Design the link between elbow and wrist of a 50 kg palletizing robot. Datum: the elbow's axis x, and the link's centreline y, which crosses it squarely.

At the elbow a turning flange faces the link at x 100. Its spigot, 163.9 across, reaches to x 82, with eighteen radial M6 threads at x 90 and a hole for a 5 mm dowel at radius 76.5, on the side away from the wrist (y -76.5). A rubber band, 18 mm wide, covers the screws and needs a seat 2.5 mm deep.

At the far end the wrist's housing has a 106 mm bore. Its joint plane lies at y 756 and its ledge at y 768, with twelve radial M4 screws at y 763 and a 3 mm dowel at radius 48.5, on the side away from the elbow's flange (x -48.5). At both ends the screws are evenly spaced, and the dowel lies midway between two of them.

The elbow's brake can put 1,280 N m into the link, and the load hangs 196 mm beside its centreline, which twists it with about 150 N m. Three thin cables run inside. Build rate: 150 a year.

Twist and bending together ask for a closed tube, and the flange beside the centreline asks for a bend. A welded tube would put its seams at the bend, where the moment is largest. So the link is one sand casting in A356, with one core that also makes the cables' way.

From the 182 mm elbow end it flows into a round tube of 120 mm with a 6 mm wall. Even if the full 1,280 N m acted there, π × 57² × 6 = 61,000 mm³ would see only 21 MPa. The twist adds about 1 MPa.

At the elbow a 164 mm socket is milled, with a ledge for the dowel and a lip stepped down to 177 mm for the band. At the wrist the bore narrows to 84 mm, which leaves 11 mm of metal under the turned 105.9 mm spigot for the M4 threads. The radial holes are drilled in a jig, and the seats are masked when the link is painted.

The model, in build123d:

```python
"""Forearm."""

import math
from collections import namedtuple
from functools import cache
from build123d import *

FOAM_T = 2
FOREARM = 840
FOREARM_INSET = 100
SEAM = 1  # between a housing's face and the mouth of the next link
PLAY = 0.1
BOARD_T = 1.6


class Sizes:
    def __init__(self, **sizes):
        vars(self).update(sizes)


BIG = Sizes(
    tag="big", turns=7, flange=8, bearing=(45, 58, 7), ring=49.5, seal=(45, 55, 4), hub=72, bore=24, nose=40, step=48.5, collar=57, rotor=50, tail=37, groove=2.5,
    tube=(22, 3), tail_bearing=(20, 27, 4), brake=(92, 20), disc=72, brake_r=41, drive=(114, 136), sink=68, slot=20,
    post_r=62.5, post_m=4, post_af=7, screw=30, board_hole=29, terminal=(9, 6), phases=4.4)
SMALL = Sizes(
    tag="small", turns=5, flange=6, bearing=(30, 42, 7), ring=34, seal=(30, 37, 4), hub=48, bore=19, nose=28, step=33, collar=41, rotor=36, tail=26, groove=1.4,
    tube=(17, 2.5), tail_bearing=(15, 21, 4), brake=(68, 16), disc=52, brake_r=30, drive=(70, 86), sink=70, slot=12,
    post_r=39, post_m=3, post_af=5.5, screw=25, board_hole=25, terminal=(7, 5), phases=2.6)
SPIGOT = 2
SHIELD_T = 10
SPRING_GAP = 1
HEAD_GAP = 1.4


def joint_size(**sizes):
    """A joint along its axis: z = 0 is the housing's face, the output lies below it and the cap above."""
    j = Sizes(**sizes)
    m = j.motor
    j.teeth_end = j.teeth_z + j.teeth_w
    j.flange_z = j.teeth_end + SPIGOT
    j.land_z = j.flange_z + m.flange
    j.seal_z = j.land_z - m.bearing[2] - SPRING_GAP - 2 - m.seal[2]
    j.stack_z = j.land_z + m.turns + 1
    j.shield_z = j.stack_z + j.stack + m.turns + 3
    j.brake_z = j.shield_z + SHIELD_T
    j.board_z = j.brake_z + m.brake[1] + 10
    j.rings_z = j.board_z - HEAD_GAP
    j.boss_z = j.board_z + BOARD_T + j.cap_post
    j.lip = j.d - 2 * j.band_t
    j.throat = j.socket - 2 * j.ledge
    j.rim_z = j.length - j.crown[1] - FOAM_T - j.d / 2 * math.tan(math.radians(j.slant))
    return j


MEDIUM = joint_size(
    tag="M", motor=BIG, d=182, wall=6, length=203, crown=(22, 13), slant=26, dimple=50, band=18, band_t=2.5, reach=112, blend=2.5,
    socket=164, ledge=11, dowel=5, radial=(6, 16), count=18, seat=170, land_t=18, land_id=142, ring_count=16, ring_pcd=157, ring_screw=(6, 90),
    race_id=32, race_d=123, race_w=22, out_pcd=96, out_screw=(8, 25), gear=45, ratio=160, pitch_d=114.3, teeth_z=57, teeth_w=19, cup_z=19, cup=(72, 36, 5, 54), cup_screw=(12, 20),
    cup_dowel=(6, 14, 62), register=136, gear_seal=(140, 1.5), out_seal=(110, 1.5), casing=136, stator=115, air_gap=84, stack=30, cap_post=15, low_rib=131)
WRIST_SIZES = dict(
    tag="S", motor=SMALL, d=120, wall=5, crown=(15, 13), slant=20, dimple=31, band=12, band_t=2, reach=83, blend=10,
    socket=106, ledge=9, dowel=3, radial=(4, 12), count=12, seat=110, land_t=14, land_id=90, ring_count=16, ring_pcd=100, ring_screw=(4, 70),
    race_id=24, race_d=80, race_w=18, out_pcd=62, out_screw=(5, 16), gear=32, ratio=120, pitch_d=81.3, teeth_z=44, teeth_w=14, cup_z=16, cup=(54, 26, 4, 40), cup_screw=(8, 16),
    cup_dowel=(4, 10, 46), register=88, gear_seal=(90, 1), out_seal=(71, 1), casing=86, stator=70, air_gap=48, stack=20, low_rib=145)
WRIST = joint_size(length=161, cap_post=10, **WRIST_SIZES)
FOREARM_L = FOREARM - WRIST.reach - SEAM
FOREARM_WALL, FOREARM_END_BORE = 6, 84
BEND = [(81, 91, 81, -91, 91), (66, 91, 10, -91, 91), (60, 100, -60, -40, 76), (60, 140, -60, 80, 60), (60, 250, -60, 250, 60)]
BEND_ROOM = [(70, 71, 70, -71, 71), (54, 84, 26, -93, 92), (53, 100, -53, -35, 67), (54, 140, -54, 80, 54), (54, 250, -54, 250, 54)]
G18, G14 = 9.728, 13.157  # G1/8 and G1/4 pipe threads
PITCH = {3: 0.5, 4: 0.7, 5: 0.8, 6: 1, 8: 1.25, 10: 1.5, 12: 1.75, 14: 2, 20: 2.5, G18: 0.907, G14: 1.337}
TAP_DRILL = {3: 2.5, 4: 3.3, 5: 4.2, 6: 5, 8: 6.8, 10: 8.5, 12: 10.2, 14: 12, 20: 17.5, G18: 8.8, G14: 11.8}
CLEAR = {3: 3.4, 4: 4.5, 5: 5.5, 6: 6.6, 8: 9, 10: 11, 12: 13.5, 14: 15.5, 20: 22}
HEAD = {3: 5.5, 4: 7, 5: 8.5, 6: 10, 8: 13, 10: 16, 12: 18, 14: 21}
SUNK = 0.3  # a countersunk head lies this far under the face
POINT = 0.3  # a drill's point, in diameters
X, Y, Z = Vector(1, 0, 0), Vector(0, 1, 0), Vector(0, 0, 1)
Drilled = namedtuple("Drilled", "at along d depth through tap thread sink well ream pitch", defaults=(True, 0, 0, 0, None, False, 0))


def clearance(at, along, m, depth, head=None):
    sink = round(2.24 * m + 2 * SUNK, 2) if head == "sunk" else 0
    return Drilled(Vector(at), along, CLEAR[m], depth, sink=sink, well=(HEAD[m] + 1, m + 0.5) if head == "well" else None)


def tapped(at, along, m, thread, through=False, fine=0):
    pitch = fine or PITCH[m]
    return Drilled(Vector(at), along, m - fine if fine else TAP_DRILL[m], thread + (0 if through else 2 * pitch), through, m, thread, pitch=pitch)


def reamed(at, along, d, depth, through=False):
    return Drilled(Vector(at), along, d, depth, through, ream=True)


def moved(holes, plane):
    """Holes that are given in a plane's own coordinates."""
    return [h._replace(at=plane.from_local_coords(h.at), along=plane.from_local_coords(h.along) - plane.origin) for h in holes]


def polar(r, angle, z=0):
    return Vector(r * math.cos(math.radians(angle)), r * math.sin(math.radians(angle)), z)


def chamfered(points):
    """A closed outline of (u, v) or (u, v, chamfer) as plain corners."""
    corners = []
    for before, here, after in zip(points[-1:] + points[:-1], points, points[1:] + points[:1]):
        if not any(here[2:]):
            corners.append(tuple(here[:2]))
            continue
        for other in (before, after):
            share = here[2] / math.dist(here[:2], other[:2])
            corners.append(tuple(a + (b - a) * share for a, b in zip(here[:2], other[:2])))
    return corners


def section(points, plane=Plane.XZ):
    """The face inside an outline; on the default plane, a half section (r, z) to revolve about Z."""
    return Face(Wire.make_polygon([plane.from_local_coords(p) for p in chamfered(points)]))


@cache
def cutter(d, depth, through, tap, thread, sink, well):
    end, lead = depth + 0.8 * through, -0.8
    if sink:
        side = [(sink / 2 - lead, lead), (d / 2, (sink - d) / 2), (d / 2, end)]
    elif well:
        side = [(well[0] / 2, lead), (well[0] / 2, well[1]), (d / 2, well[1]), (d / 2, end)]
    elif tap:
        side = [(tap / 2, lead), (tap / 2, end)] if through else [(tap / 2, lead), (tap / 2, thread), (d / 2, thread), (d / 2, end)]
    else:
        side = [(d / 2, lead), (d / 2, end)]
    return Solid.revolve(section([(0, lead), *side, (0, end + (0 if through else POINT * d))]), 360, Axis.Z)


def drill(holes):
    """Cuts the holes into the part being built."""
    add([cutter(*h[2:9]).moved(Plane(h.at, z_dir=h.along).location) for h in holes], mode=Mode.SUBTRACT)


def radial_angles(j):
    return [360 * (k + 0.5) / j.count for k in range(j.count)]


def radial_z(j):
    return -SEAM - j.band / 2


def dowel_at(j):
    return Vector(j.socket / 2 - j.ledge / 2, 0, -j.band)


def socket_holes(j):
    screws = [clearance(polar(j.lip / 2, a, radial_z(j)), -polar(1, a), j.radial[0], (j.lip - j.socket) / 2, "sunk") for a in radial_angles(j)]
    return [*screws, reamed(dowel_at(j), -Z, j.dowel, j.dowel + 1)]


def spigot_holes(j):
    m, length = j.radial
    thread = length - (j.lip - j.socket) / 2 + 2 * PITCH[m]
    return [*(tapped(polar(j.socket / 2, a, radial_z(j)), -polar(1, a), m, thread) for a in radial_angles(j)), reamed(dowel_at(j), Z, j.dowel + 0.05, j.dowel + 1)]


def socket_wall(j):
    """From the ledge over the mouth to the band's shoulder."""
    return [(j.socket / 2, -j.band), (j.socket / 2, -SEAM, 0.8), (j.lip / 2, -SEAM), (j.lip / 2, -SEAM - j.band)]


def socket_cut(j, plane):
    """All that is machined away at a socket."""
    outline = [(0, -j.band), *socket_wall(j), (j.d / 2 + 4, -SEAM - j.band), (j.d / 2 + 4, 80), (0, 80)]
    return Solid.revolve(section(outline), 360, Axis.Z).moved(plane.location)


def spigot_d(j):
    return j.socket - PLAY


def spigot_cut(j, plane):
    """All that is machined away at a spigot."""
    r = spigot_d(j) / 2
    outline = [(0, -j.band), (r, -j.band, 0.8), (r, 0), (j.d / 2 + 4, 0), (j.d / 2 + 4, -90), (0, -90)]
    return Solid.revolve(section(outline), 360, Axis.Z).moved(plane.location)


FOREARM_ELBOW = Plane((FOREARM_INSET, 0, 0), x_dir=-Y, z_dir=X)
FOREARM_WRIST = Plane((0, FOREARM_L, 0), x_dir=-X, z_dir=-Y)


def bend_solid(rows):
    """A bend of elliptical sections, in four quarters, that flows from its first row to its last."""
    quarters, corners = [], [(1, 0), (1, 1), (0, 1), (-1, 1), (-1, 0), (-1, -1), (0, -1), (1, -1), (1, 0)]
    for k in range(0, 8, 2):
        net = []
        for x0, y0, x1, y1, high in rows:
            middle, across = Vector(x0 + x1, y0 + y1) / 2, Vector(x1 - x0, y1 - y0) / 2
            net.append([middle + across * (u - v) * math.sqrt(0.5) + Z * high * (u + v) * math.sqrt(0.5) for u, v in corners[k:k + 3]])
        quarters.append(Face.make_bezier_surface(net, [[1, math.sqrt(0.5), 1]] * len(rows)))
    rims = [[edge for face in quarters for edge in face.edges().sort_by(axis)[-1:]] for axis in (Axis.X, Axis.Y)]
    return Solid(Shell([*quarters, *(Face(Wire(rim)) for rim in rims)])).fix()


def forearm_body(stock=0):
    with BuildPart() as body:
        add(bend_solid(BEND))
        extrude(body.faces().sort_by(Axis.X)[-1], FOREARM_INSET - SEAM + stock - BEND[0][0], dir=X)
        extrude(body.faces().sort_by(Axis.Y)[-1], FOREARM_L + WRIST.band + stock - BEND[-1][1], dir=Y)
    return body.part


def forearm_room():
    start, r, end = BEND_ROOM[-1][1], WRIST.d / 2 - FOREARM_WALL, FOREARM_END_BORE / 2
    with BuildPart() as room:
        add(bend_solid(BEND_ROOM))
        extrude(room.faces().sort_by(Axis.X)[-1], 90, dir=X)
        revolve(section([(0, start), (r, start), (r, FOREARM_L - 50), (end, FOREARM_L - 12), (end, FOREARM_L + 80), (0, FOREARM_L + 80)], Plane.XY).rotate(Axis.Y, 45), Axis.Y)
    return room.part


def forearm_holes():
    return moved(socket_holes(MEDIUM), FOREARM_ELBOW) + moved(spigot_holes(WRIST), FOREARM_WRIST)


with BuildPart() as link:
    add(forearm_body())
    add(forearm_room(), mode=Mode.SUBTRACT)
    add([socket_cut(MEDIUM, FOREARM_ELBOW), spigot_cut(WRIST, FOREARM_WRIST)], mode=Mode.SUBTRACT)
    drill(forearm_holes())

result = link.part
```
